A hand lever sits on the cross-shaped end of a switch shaft, and this piece must hold it there, draw it against the shaft's shoulder and come off again when a fitter moves the lever to the other side. Heights are from the outer face of the lever's hub, which is 34 mm in diameter. The shaft is 21 mm over its arm tips at the shoulder and tapers to 20.73 mm at the groove, ends at +1 mm with a chamfer, and has a groove 19 mm in diameter whose outer wall lies at −2 mm. Round the shaft the hub has a recess 27.4 mm in diameter and 6 mm deep. There is no load beyond keeping the lever from sliding off, the place is an indoor cabinet, and one is used per switch, 30,000 a year.

A snap that is pried off and used again needs a material that stretches, so the cap is a soft TPU plug. The same softness lets its inner lip strip off the mould core without slides.

The lip is 19.8 mm across. It must spread 0.47 mm a side to pass the shaft's tips, and the 26.2 mm plug leaves 0.6 mm of room in the recess.

The lip's ledge is drawn at −1.8 mm while the groove's wall lies at −2.0. Fitted, the cap is stretched by 0.2 mm and pulls the hub onto its shoulder.

A 33 mm rim rests on the hub, 0.5 mm inside its edge. Two notches in it, 4 mm wide and 1 mm deep, take a screwdriver. The roof is 1 mm thick and clears the shaft's end by 0.3 mm.

The model, in CadQuery:

```python
"""Cap. A soft plug with two notches to pry it by. Its lip snaps into the shaft's groove and draws the hub onto the shaft's shoulder; Z = 0 lies on the hub."""

import cadquery as cq

PLAY = 0.1
FLOAT = 0.3
SHAFT_D = 21
SHAFT_TIP = 94.5
GROOVE_AT = 3
LEAD = 0.5
LEVER_AT = 85.5
HUB_T = 16
CORE_T = 4
CAP_D, CAP_T, CAP_TOP, CAP_SPIGOT, CAP_BARB, CAP_DRAW, PRY_W, PRY_DEEP = 33, 1, 1, 26.2, 0.5, 0.2, 4, 1

tip, end = SHAFT_TIP - LEVER_AT - HUB_T / 2, (CORE_T - HUB_T) / 2 + 2 * PLAY
bore, spigot, ledge, roof = SHAFT_D / 2 - PLAY, CAP_SPIGOT / 2, tip - GROOVE_AT + CAP_DRAW, tip + FLOAT

cap = (
    cq.Workplane("XZ")
    .polyline([
        (0, roof), (0, roof + CAP_TOP), (spigot, roof + CAP_TOP), (CAP_D / 2, CAP_T), (CAP_D / 2, 0), (spigot + PLAY, 0), (spigot, end),
        (bore + FLOAT, end), (bore - CAP_BARB, ledge - LEAD), (bore - CAP_BARB, ledge), (bore + PLAY / 2, ledge), (bore, roof),
    ])
    .close()
    .revolve(360, (0, 0), (0, 1))
)
notches = (
    cq.Workplane("XY")
    .pushPoints([(0, CAP_D / 2), (0, -CAP_D / 2)])
    .rect(PRY_W, 2 * PRY_DEEP)
    .extrude(roof + CAP_TOP)
    .edges("|Z")
    .fillet(LEAD)
)

result = cap.cut(notches)
```
